This gear takes the drive for the wrist's bend from a motor at the side to a tube on the forearm's centre line. Lengths run forward from the motors' mounting face.

- Pinion: 34 teeth, module 2, from 51 to 73, axis 136 mm away.
- Rear bearing: 50 × 80 × 16, from 20 to 36, in the housing.
- Front bearing: 40 × 68 × 21, from 80 to 101, inside a neighbouring gear that starts at 80 and narrows to a 42 mm bore from 103.
- Drive tube: its hub has 32 spline teeth of module 1 all through, and slides on from the front as far as 101.5.
- Another shaft turns inside: 37 mm across up to 58, then 18 mm.

The room is 216 mm across. Torque here is 35 N m, 86 at peak, at 1,000 rpm in grease. Make 1,000 a year.

An axis distance of 136 mm with 34 teeth on the pinion gives 102 teeth, 208 mm across the tips. That leaves 4 mm to the wall of the room.

Gear, both bearing seats and the spline are one piece, so they run true to each other and need no key. It is forged near to shape, as turning a 208 mm disc and a 34 mm stem from one bar would waste most of the steel. After turning and hobbing, the 16MnCr5 is case-hardened and both seats are ground.

The teeth are 20 mm wide, from 52 to 72, which leaves 8 mm to the next gear. Shoulders of 58 and 47 mm locate the bearings.

The bore follows the inner shaft: 40 mm round its thick end, then 20, so at least 1 mm stays free all round. Behind the spline the stem drops to 29 mm for the hob's run-out. That is the weakest place, and peak torque puts 23 MPa of shear there.

The part in build123d (millimetres):

```python
"""Bend gear."""

import math
from collections import namedtuple
from build123d import *

UP = (0, 0, 1)
Teeth = namedtuple("Teeth", "module count start end thinner", defaults=(0.05,))
Turned = namedtuple("Turned", "outside inside tapers neck", defaults=((), (), None))
Bearing = namedtuple("Bearing", "name bore outside width grams")


def polar(radius, angle):
    return radius * math.cos(math.radians(angle)), radius * math.sin(math.radians(angle))


LEAD_IN = 0.5
FIT = 0.01
NECK_RADIUS = 2  # in the reliefs behind the twist's splines
CASE_BEARING = Bearing("ball bearing 6010, 50 x 80 x 16", 50, 80, 16, 260)
BEND_BEARING = Bearing("sealed double-row angular ball bearing 3008-2RS, 40 x 68 x 21", 40, 68, 21, 250)


def journal(bearing):
    return bearing.bore + FIT


BEND_TEETH = Teeth(2, 102, 52, 72)
SPLINE = 1  # module of all involute splines; a hub is bored 2 modules under the pitch circle
SPLINE_THINNER = 0.03
ROLL_SPLINE, BEND_SPLINE, TWIST_SPLINE = (Teeth(SPLINE, *sizes, SPLINE_THINNER) for sizes in ((52, 164, 188), (32, 119, 139), (12, 149, 166)))  # from the motors' face
BEND_GEAR = Turned([(journal(CASE_BEARING), 20, 36), (58, 36, 52), (208, 52, 72), (47, 72, 80), (journal(BEND_BEARING), 80, 101), (29, 101, 119), (34, 119, 139)], [(40, 20, 62), (20, 62, 139)])


def outline(corners, plane=Plane.XY):
    """A polygon; a third number rounds that corner."""
    with BuildSketch() as sketch:
        add(Face(Wire.make_polygon([corner[:2] for corner in corners])))
        for x, y, radius in (corner for corner in corners if len(corner) == 3):
            fillet(sketch.vertices().sort_by_distance((x, y, 0))[0], radius)
    return plane * sketch.sketch.face()


def spin(profile, plane=Plane.XY, mode=Mode.ADD):
    """Revolves (radius, height) corners about the plane's normal."""
    section = Plane(plane.origin, x_dir=plane.x_dir, z_dir=-plane.y_dir)
    revolve(outline(profile, section), Axis(plane.origin, plane.z_dir), mode=mode)


def contour(lengths, tapers=()):
    """(radius, z) corners of stepped lengths, chamfered where a step is tall enough; a taper slopes by 25 degrees."""
    corners = []
    for k, (d, start, end) in enumerate(lengths):
        before, after = (d - lengths[n][0] if 0 <= n < len(lengths) else d for n in (k - 1, k + 1))
        r, long = d / 2, end - start > 4 * LEAD_IN
        (rise, lead), (drop, run) = ((round(0.03 * d, 1), round(0.065 * d, 1)) if z in tapers else (LEAD_IN, LEAD_IN) for z in (start, end))
        corners += [(r - rise, start), (r, start + lead)] if before >= 3 and long else [(r, start)]
        corners += [(r, end - run), (r - drop, end)] if after >= 3 and long else [(r, end)]
    return corners


def bore_contour(piece):
    """The same for the bores, which are chamfered at the piece's ends."""
    corners = []
    for d, start, end in piece.inside:
        corners += [(d / 2 + LEAD_IN, start), (d / 2, start + LEAD_IN)] if start == piece.outside[0][1] else [(d / 2, start)]
        corners += [(d / 2, end - LEAD_IN), (d / 2 + LEAD_IN, end)] if end == piece.outside[-1][2] else [(d / 2, end)]
    return corners


def spin_solid(corners, mode=Mode.ADD):
    spin([(0, corners[0][1]), *corners, (0, corners[-1][1])], mode=mode)


def turn(lengths, tapers=()):
    spin_solid(contour(lengths, tapers))


def turned(piece):
    turn(piece.outside, piece.tapers)
    if piece.inside:
        spin_solid(bore_contour(piece), Mode.SUBTRACT)
    if piece.neck:
        d, start, end = piece.neck
        spin([(d / 2, start, NECK_RADIUS), (d, start), (d, end), (d / 2, end, NECK_RADIUS)], mode=Mode.SUBTRACT)


def tooth_half_angle(module, count, radius, thinner):
    """Half the angle that an involute tooth of 20 degrees covers at a radius."""
    pressure = math.radians(20)
    local = math.acos(min(1, module * count / 2 * math.cos(pressure) / radius))
    return math.degrees((math.pi / 2 - thinner) / count + math.tan(pressure) - pressure - math.tan(local) + local)


def tooth_flank(module, count, tip, steps, thinner):
    """(radius, half angle) of a tooth at its root, and at even steps up its involute."""
    pitch = module * count / 2
    root = pitch - 1.25 * module
    foot = max(pitch * math.cos(math.radians(20)), root + 0.3 * module)
    flank = [(r, tooth_half_angle(module, count, r, thinner)) for r in (foot + (pitch + tip - foot) * k / steps for k in range(steps + 1))]
    return [(root, flank[0][1] + math.degrees(0.15 * module / root)), *flank]


def toothed(module, count, thinner):
    """A gear's outline, with a tooth on +x."""
    (root, heel), *flank = tooth_flank(module, count, module + 0.1, 2, thinner)
    edges = []
    for middle in (k * 360 / count for k in range(count)):
        rising, falling = ([polar(r, middle + way * half) for r, half in [(root, heel), *flank][::-way]] for way in (-1, 1))
        edges += [Edge.make_line(*rising[:2]), Edge.make_three_point_arc(*rising[1:]), Edge.make_line(rising[3], falling[0]),
                  Edge.make_three_point_arc(*falling[:3]), Edge.make_line(*falling[2:]), Edge.make_line(falling[3], polar(root, middle + 360 / count - heel))]
    return Wire(edges)


def hob(teeth):
    gaps = Face(Wire.make_circle(teeth.module * (teeth.count / 2 + 2)), [toothed(teeth.module, teeth.count, teeth.thinner)])
    extrude(Pos(0, 0, teeth.start) * gaps, amount=teeth.end - teeth.start, dir=UP, mode=Mode.SUBTRACT)


with BuildPart() as gear:
    turned(BEND_GEAR)
    hob(BEND_SPLINE)
    hob(BEND_TEETH)

result = gear.part
```
